- Holds a small obstacle sensor at the front edge of a teaching robot's top deck. The sensor is added later by students.
- Datum: centre of the deck, which is 160 mm across and 3 mm thick. Angles are from the bracket's own middle.
- The deck takes M3 screws at radius 76.2, 11.6 degrees to either side. Their heads are 5.5 across and sit on top.
- The sensor is held by one small self-tapping screw from above, at radius 77.1 in the middle. It wants a 2 mm pilot at least 5 deep.
- Nothing may reach beyond radius 90.
- Load: the sensor's few grams, and knocks from hands. Indoors.
- 600 a year.

The sensor's screw needs depth, while the fixing needs only a thin foot. So the bracket is a 1.6 mm foot, curved with the rim, with a boss 7.8 high in the middle. The boss takes a 2 mm pilot 6.2 deep.

A 2 mm wall runs along the outer edge at the same height. It stiffens the foot and backs the boss. Its inner face lies at radius 79.6, which clears the screw heads, whose outer edge is at 78.95. The wall therefore overhangs the deck's rim by 1.6.

The arc is 30.5 degrees, leaving over 3 mm of foot beyond each 3.2 mm screw hole.

It is printed in PLA on its foot. Everything rises straight from there, so it needs no support.

CAD program (CadQuery, mm):

```python
"""Rim bracket. Its origin is the deck's centre; it lies about +x."""

import math
import cadquery as cq

M3_CLEAR = 3.2
BRACKET_R, BRACKET_FOOT_R, BRACKET_WALL, BRACKET_FOOT_T, BRACKET_H = 81.6, 71.5, 2, 1.6, 7.8
BRACKET_ARC = 30.5
BRACKET_SCREW_R = 76.2
BRACKET_SCREW_ANGLE = 11.6
BRACKET_BOSS, BRACKET_BOSS_HOLE = (5, 6), 2


def polar(radius, angle):
    return radius * math.cos(math.radians(angle)), radius * math.sin(math.radians(angle))


wall_r = BRACKET_R - BRACKET_WALL
bracket = (
    cq.Workplane("XZ")
    .polyline([(BRACKET_FOOT_R, 0), (BRACKET_R, 0), (BRACKET_R, BRACKET_H), (wall_r, BRACKET_H), (wall_r, BRACKET_FOOT_T), (BRACKET_FOOT_R, BRACKET_FOOT_T)])
    .close()
    .revolve(BRACKET_ARC, (0, 0), (0, 1))
    .rotate((0, 0, 0), (0, 0, 1), -BRACKET_ARC / 2)
)
boss_x = wall_r - BRACKET_BOSS[0] / 2
boss = (
    cq.Workplane("XY")
    .box(BRACKET_BOSS[0] + BRACKET_WALL / 2, BRACKET_BOSS[1], BRACKET_H, centered=(True, True, False))
    .edges("|Z")
    .fillet(0.8)
    .translate((boss_x + BRACKET_WALL / 4, 0, 0))
)
bracket = (
    bracket.union(boss)
    .copyWorkplane(cq.Workplane("XY", origin=(0, 0, BRACKET_H)))
    .pushPoints([(boss_x, 0)])
    .hole(BRACKET_BOSS_HOLE, BRACKET_H - BRACKET_FOOT_T)  # for a sensor's screw
    .pushPoints([polar(BRACKET_SCREW_R, BRACKET_SCREW_ANGLE), polar(BRACKET_SCREW_R, -BRACKET_SCREW_ANGLE)])
    .hole(M3_CLEAR)
)

result = bracket
```
